- Closes the top of a sprayer's flat air duct, so that the air leaves through the open sides.
- The duct lies between two upright stainless sheets, 74 mm apart. The front sheet is 284 mm wide and the rear one 240 mm; both end 14 mm above the cap's underside, and their top corners are rounded to 20 mm.
- The rear sheet comes off for service and takes the cap with it. The front sheet stays.
- Two spacer rods, 12 mm thick, cross the duct 88 mm each side of the middle. The cap may rest on them.
- Load: air pressure of about 500 Pa; rain and copper spray.
- Ten a year.

About 500 Pa on this area is only some 8 N, so strength decides nothing. The cap is a flat piece of 1.5 mm stainless 304, laser-cut, which welds readily to the stainless rear sheet and needs no coat.

It is 71 mm deep in a 74 mm duct. One long edge is welded to the rear sheet, and the other stops 3 mm short of the front one. The cap then comes away with the rear sheet and can't jam or scrape when it goes back. The air lost through that slit is accepted.

At 220 mm wide it reaches past both spacer rods, which support it at the right height for welding. It ends about 9 mm inside each edge of the rear sheet, leaving room for the weld and no corner standing out. The corners are rounded to 3 mm.

The model, in FreeCAD:

```python
"""Tower cap."""

import FreeCAD as App
import Part
from FreeCAD import Vector

THIN = 1.5
OUTLET = 74

plate = Part.makeBox(OUTLET - 3, 220, THIN, Vector(3, -110, 0))
corners = [e for e in plate.Edges if e.BoundBox.ZLength > THIN / 2]

result = plate.makeFillet(3, corners)
Part.show(result)
```
